At the end of a robot's tool arm, one piece joins a 40 mm tube (3 mm wall) to a spray bar and passes air and release agent between them at 6 bar. From where the tube's axis meets the robot's flange axis, y along the tube and x toward the die, the tube ends at y 223 and has a 6.2 mm hole in its underside at y 216 to set the spray direction. Two hoses arrive inside it, by G 1/8 fittings with round 14 mm bodies; the bar, 26 x 40 mm with its two rear edges rounded by 6 mm and its front at x 22, starts at y 284 with two 6.8 mm galleries at x 4, z 9 and z -5 and an M4 thread at x 15, z 0. The bar weighs 1.1 kg with its nozzles, centred 150 mm beyond the joint, and 200 adapters are needed a year.

The fittings and the galleries do not line up: 14 mm bodies need more than the bar's 14 mm pitch. I set the ports 16 mm apart, and let each port's drilling meet its gallery 15 mm inside, where the two holes overlap. No cross-drilling or plug is needed.

The piece is milled from 6061-T6, 44 x 56 x 114 mm. A 25 mm deep socket takes the tube. One M6 set screw clamps it, and a second stands in the tube's hole and fixes the direction.

The bar lies 28 mm deep in a notch that is open to the front, with 0.2 mm of play. Two O-rings seal the galleries at the shoulder. Pressure pushes the bar off with 2 x 0.6 x 87 = 104 N, which one M4 screw, drawn from the socket side, holds easily. That screw must go in before the tube covers it. Four M3 threads on the front take a plate that closes the notch.

The part in build123d (millimetres):

```python
"""Spray adapter."""

from collections import namedtuple
from functools import cache
from build123d import *

WAY = {"+X": (1, 0, 0), "-X": (-1, 0, 0), "+Y": (0, 1, 0), "-Y": (0, -1, 0), "+Z": (0, 0, 1), "-Z": (0, 0, -1)}
UP, DOWN = (Align.CENTER, Align.CENTER, Align.MIN), (Align.CENTER, Align.CENTER, Align.MAX)
CUT = Mode.SUBTRACT
PIPE = 9.73  # thread G 1/8
PITCH = {3: 0.5, 4: 0.7, 5: 0.8, 6: 1, 8: 1.25, PIPE: 0.907, 10: 1.5, 12: 1.75, 16: 2, 20: 1.5, 32: 1.5, 36: 1.5}
TAP_DRILL = {3: 2.5, 4: 3.3, 5: 4.2, 6: 5, 8: 6.8, PIPE: 8.8, 10: 8.5, 12: 10.2, 20: 18.5, 32: 30.5, 36: 34.5}
CLEAR = {3: 3.4, 4: 4.5, 5: 5.5, 6: 6.6, 8: 9, 10: 11, 12: 13.5, 16: 17.5}
SINK = {3: 6.5, 4: 8, 5: 10, 6: 11, 8: 15, 10: 18, 12: 20, 16: 32}
STOCK = 3
LEAD = 0.5
Holes = namedtuple("Holes", "out level points d depth kind m sink")
Seat = namedtuple("Seat", "out level centre d depth core kind")  # kind: face, room, fit, or spigot or groove (core is left standing)
Flat = namedtuple("Flat", "out level centre length width")


def tapped(out, level, points, m, depth, through=False):
    return Holes(out, level, points, m, depth, "tapped through" if through else "tapped", m, 0)


def cleared(out, level, points, m, depth, sink=0):
    return Holes(out, level, points, CLEAR[m], depth, "drilled", m, sink)


def drilled(out, level, points, d, depth, kind="drilled"):
    return Holes(out, level, points, d, depth, kind, 0, 0)


def corners(a, b, centre=(0, 0)):
    return [(centre[0] + i * a, centre[1] + j * b) for i, j in ((1, 1), (-1, 1), (-1, -1), (1, -1))]


def plane(out, level=0, at=(0, 0)):
    origin = {"X": (level, *at), "Y": (at[0], level, at[1]), "Z": (*at, level)}[out[1]]
    return Plane(origin, (0, 1, 0) if out[1] == "X" else (1, 0, 0), WAY[out])


def polygon(on, points, r=0):
    """All corners are rounded by r, or a single one by a third number on its point."""
    with BuildSketch(on) as sketch:
        Polygon(*[p[:2] for p in points], align=None)
        if r:
            fillet(sketch.vertices(), r)
        for x, y, radius in [p for p in points if len(p) == 3]:
            fillet(sketch.vertices().sort_by_distance((x, y))[0], radius)
    return sketch.sketch


def turned(profile, on=Plane.XY, mode=Mode.ADD):
    """Revolves a profile of (radius, height) about the plane's normal."""
    revolve(polygon(Plane(on.origin, on.x_dir, -on.y_dir), profile), Axis(on.origin, on.z_dir), mode=mode)


def block(x0, x1, y0, y1, z0, z1, mode=Mode.ADD):
    with Locations((min(x0, x1), min(y0, y1), min(z0, z1))):
        Box(abs(x1 - x0), abs(y1 - y0), abs(z1 - z0), align=Align.MIN, mode=mode)


def machine(*features):
    """Takes faces, seats and holes out of the piece in hand."""
    for f in features:
        if isinstance(f, Flat):
            with Locations(plane(f.out, f.level, f.centre)):
                Box(f.length, f.width, STOCK + 1, align=UP, mode=CUT)
        elif isinstance(f, Seat):
            r, c = f.d / 2, f.core / 2
            profile = {"fit": [(0, 0), (r + LEAD, 0), (r, -LEAD), (r, -f.depth), (0, -f.depth)],
                       "spigot": [(c - LEAD, 0), (r, 0), (r, -f.depth), (c, -f.depth), (c, -LEAD)],
                       "groove": [(c, 0), (r, 0), (r, -f.depth), (c, -f.depth)]}
            turned(profile.get(f.kind, [(0, 0), (r, 0), (r, -f.depth), (0, -f.depth)]), plane(f.out, f.level, f.centre), CUT)
        else:
            with Locations(*[plane(f.out, f.level, p) for p in f.points]):
                Cylinder(f.d / 2, f.depth, align=DOWN, mode=CUT)
                if f.kind == "tapped":
                    Cylinder(TAP_DRILL[f.m] / 2, f.depth + 2 * PITCH[f.m], align=DOWN, mode=CUT)
                if f.sink:
                    Cylinder(SINK[f.m] / 2, f.sink, align=DOWN, mode=CUT)


TOOL_TUBE = 40
ADAPTER_START, ADAPTER_END, ADAPTER_SIZE, ADAPTER_SOCKET = 198, 312, (44, 56), 25
SET_PLACES = (7, 18)  # the first of the adapter's set screws clamps the tube, the second stands in a hole and clocks the nozzles
SPRAY_FACE = ADAPTER_SIZE[0] / 2
BAR_START = 284
BAR_SIZE = (26, 40)
BAR_CORNER = 6
GALLERIES = [(4, 9), (4, -5)]
GALLERY_D = TAP_DRILL[8]
ADAPTER_SCREWS = corners(28, 24, (243, 0))
ADAPTER_BORE = Seat("-Y", ADAPTER_START, (0, 0), TOOL_TUBE + 0.1, ADAPTER_SOCKET, 0, "fit")
PORT_DEEP = 15  # the two hoses' ports stand further apart than the galleries, and meet them at this depth
ADAPTER_PORTS = tapped("-Y", ADAPTER_START + ADAPTER_SOCKET, [(2, 9), (2, -7)], PIPE, 8)
PORT_FEEDS = drilled("-Y", ADAPTER_PORTS.level, ADAPTER_PORTS.points, TAP_DRILL[PIPE], PORT_DEEP, "spot")
ADAPTER_GALLERIES = drilled("+Y", BAR_START, GALLERIES, GALLERY_D, BAR_START - ADAPTER_PORTS.level - PORT_DEEP + 3, "spot")
ADAPTER_SEALS = drilled("+Y", BAR_START, GALLERIES, 10.5, 1.2, "spot")
DRAW_SINK = drilled("-Y", ADAPTER_START + ADAPTER_SOCKET, [(15, 0)], SINK[4], 33, "spot")  # a screw draws the bar onto the two O-rings
DRAW_HOLE = cleared("-Y", DRAW_SINK.level + DRAW_SINK.depth, DRAW_SINK.points, 4, BAR_START - DRAW_SINK.level - DRAW_SINK.depth)
ADAPTER_SETS = tapped("-Z", -ADAPTER_SIZE[1] / 2, [(0, ADAPTER_START + y) for y in SET_PLACES], 6, 9, True)
ADAPTER_THREADS = tapped("+X", SPRAY_FACE, ADAPTER_SCREWS, 3, 7)


def bar_outline(y, more=0, front=0):
    with BuildSketch(Plane.XZ.offset(-y)) as sketch:
        with Locations((SPRAY_FACE - BAR_SIZE[0] - more, 0)):
            Rectangle(BAR_SIZE[0] + more + front, BAR_SIZE[1] + 2 * more, align=(Align.MIN, Align.CENTER))
        fillet(vertices().group_by(Axis.X)[0], BAR_CORNER)
    return sketch.sketch


@cache
def make_spray_adapter():
    with BuildPart() as adapter:
        block(-SPRAY_FACE, SPRAY_FACE, ADAPTER_START, ADAPTER_END, -ADAPTER_SIZE[1] / 2, ADAPTER_SIZE[1] / 2)
        extrude(bar_outline(BAR_START, 0.2, 1), ADAPTER_END - BAR_START, dir=(0, 1, 0), mode=CUT)
        machine(ADAPTER_BORE, ADAPTER_PORTS, PORT_FEEDS, ADAPTER_GALLERIES, ADAPTER_SEALS, ADAPTER_SETS, ADAPTER_THREADS, DRAW_SINK, DRAW_HOLE)
    return adapter.part


result = make_spray_adapter()
```
